Two hands push this grip down with up to 850 N and pull it up again, hundreds of strokes at a time, on a floor pump kept in a damp garage. It sits on a steel tube rod, 10 mm outside and 7 mm inside, whose last 45.5 mm taper by 0.6° a side. A 3 × 14 mm spring pin crosses the rod 18 mm below its end and must be reachable from outside. At the bottom of the stroke the part lands on a rubber ring, 15.5 mm across, whose top is then 45.5 mm below the rod's end. When the pump is stowed, its 10 mm hose lies across the middle of the top. The grip may be up to 300 mm long. Production is 100,000 a year.

A T-shaped grip 233 mm long gives each palm a place. It is 30 mm deep front to back at the middle and swells to 40 mm about 87 mm out, where the palms press.

Solid plastic of that size would sink and cool slowly, so it is a shell in glass-filled polypropylene, injection moulded and open underneath. The top is about 3 mm thick; two long ribs and nine cross ribs, about 2 mm thick, carry the bending to the neck.

The neck reaches 45.5 mm down the rod and is 15 mm across where it lands on the rubber ring. Its socket tapers with the rod and ends in a shoulder that takes the push. The pin's hole is 3.3 mm, so the pin works only on the pull. It lies below the shell's edge, where a tool can reach it. A shallow saddle on top keeps the hose in the middle.

CAD program (CadQuery, mm):

```python
"""Handle. The origin is 2.5 mm above the rod's end, with z up and the grip along x."""

from math import radians, tan
import cadquery as cq

DRAFT, RIB_DRAFT = 1, 0.6
TAPER = tan(radians(RIB_DRAFT))
RIB_T = 1.4
BARREL_L = 565
BARREL_Z = 21
BUFFER = 3
ROD_SEAT = 10.5
PISTON_Z = BARREL_Z + BUFFER / 3  # at the bottom of the stroke the piston stands 1 mm above the barrel's foot
ROD_D = 10
ROD_WALL = 1.5
ROD_L = 605
ROD_HOLE = 9.96
ROD_PIN_HOLE = 3.3
ROD_PIN_IN = 18
ROD_Z = PISTON_Z + ROD_SEAT
CAP_Z = BARREL_Z + BARREL_L
CAP_TOP = 3
HANDLE_Z = 640
HANDLE_L = 233
NECK_D = 15
HANDLE_ROWS = [(15, 17, 5, 14.5), (15, 14.5, 5.5, 14.5), (15.5, 11, 6.5, 14), (16.5, 8.5, 8, 13.5), (17.5, 7, 10.5, 12.5),
               (19, 5.5, 14, 11), (20, 4.5, 15.5, 9.5), (18.5, 3.5, 12, 9), (14, 2, 6.5, 8.5)]
HANDLE_RIBS, HANDLE_RIB_PITCH, HANDLE_SPINES = 9, 23, 8.5
NECK_L = HANDLE_Z - (CAP_Z + CAP_TOP + BUFFER)
ROD_TOP = ROD_Z + ROD_L - HANDLE_Z


def outline(*points):
    """A sketch through the points; a third number rounds that corner."""
    corners = [p[:2] for p in points]
    shape = cq.Sketch().polygon([*corners, corners[0]])
    for x, y, radius in (p for p in points if len(p) == 3):
        shape = shape.vertices(cq.selectors.NearestToPointSelector((x, y, 0))).fillet(radius).reset()
    return shape


def cone(d, z, height, draft=DRAFT):
    """A drafted cored hole: d across at z, narrowing over the height."""
    return cq.Solid.makeCone(d / 2, d / 2 - height * tan(radians(draft)), height, cq.Vector(0, 0, z))


def rib(length, z, height, t=RIB_T):
    """A drafted rib along y that thickens upward from its edge at z."""
    root = t / 2 + height * TAPER
    points = [(t / 2, z), (root, z + height), (-root, z + height), (-t / 2, z)]
    return cq.Workplane("XZ").polyline(points).close().extrude(length / 2, both=True)


def handle_form(room):
    """The handle's outside, or the room under it."""
    sections = []
    for k in range(1 - len(HANDLE_ROWS), len(HANDLE_ROWS)):
        half, depth, flat, height = HANDLE_ROWS[abs(k)]
        x = k * HANDLE_L / 2 / (len(HANDLE_ROWS) - 1)
        if room:
            x, half, flat, height = 0.97 * x, half - 3.6, flat - 1.8, height - 3
        section = (
            cq.Workplane("YZ", origin=(x, 0, 0))
            .moveTo(half, 0)
            .bezier([(half - 0.3, 0.45 * height), (flat, height)], includeCurrent=True)
            .threePointArc((0, height + flat / 30), (-flat, height))
            .bezier([(-half + 0.3, 0.45 * height), (-half, 0)], includeCurrent=True)
        )
        if room:
            section = section.lineTo(-half - 0.4, -25).lineTo(half + 0.4, -25)
        else:
            rim = half - 0.8 - depth / 25
            section = (
                section
                .bezier([(-half + depth / 60, -0.7 * depth), (-rim, -depth)], includeCurrent=True)
                .lineTo(rim, -depth)
                .bezier([(half - depth / 60, -0.7 * depth), (half, 0)], includeCurrent=True)
            )
        sections.append(section.close().val())
    form = cq.Workplane(obj=cq.Solid.makeLoft(sections))
    if room:
        end = outline((x - 0.1, -6), (x - 0.6, 7, 4), (x - 8, 8), (x + 5, 16), (x + 5, -6))
    else:
        end = outline((x - 0.3, -30), (x - 0.3, 0), (x - 0.8, 10, 7), (x - 12, 11), (x + 5, 16), (x + 5, -30))
    end_cut = cq.Workplane("XZ").placeSketch(end).extrude(30, both=True)
    return form.cut(end_cut).cut(end_cut.mirror("YZ"))


# ribbed underside
spine = rib(HANDLE_L, -26, 42).rotate((0, 0, 0), (0, 0, 1), 90).val()
cross_rib = rib(50, -26, 42).val()
spines = cq.Workplane().rarray(1, HANDLE_SPINES, 1, 2).eachpoint(lambda loc: spine.moved(loc))
cross_ribs = cq.Workplane().rarray(HANDLE_RIB_PITCH, 1, HANDLE_RIBS, 1).eachpoint(lambda loc: cross_rib.moved(loc))
room = handle_form(True).cut(spines).cut(cross_ribs)

neck = (
    cq.Workplane("XZ")
    .polyline([(0, -NECK_L), (NECK_D / 2, -NECK_L), (NECK_D / 2 + 0.5, -18), (NECK_D / 2 + 0.85, 11.8), (0, 12.5)])
    .close()
    .revolve(360, (0, 0, 0), (0, 1, 0))
)
# saddle for the hose
saddle = cq.Workplane("XZ").center(0, HANDLE_ROWS[0][3] + 12.5).circle(13.5).extrude(20, both=True)
# the pin runs across the grip
pin_hole = cq.Workplane("XZ").center(0, ROD_TOP - ROD_PIN_IN).circle(ROD_PIN_HOLE / 2).extrude(10, both=True)

handle = (
    handle_form(False)
    .edges()
    .filter(lambda edge: abs(edge.Center().x) > 0.45 * HANDLE_L and abs(edge.Center().y) > 3)
    .fillet(2)
    .cut(room)
    .union(neck)
    .cut(cone(ROD_HOLE, -NECK_L, NECK_L + ROD_TOP, RIB_DRAFT))
    .cut(cone(ROD_D - 2 * ROD_WALL, ROD_TOP, 10 - ROD_TOP))
    .cut(saddle)
    .cut(pin_hole)
)

result = handle
```
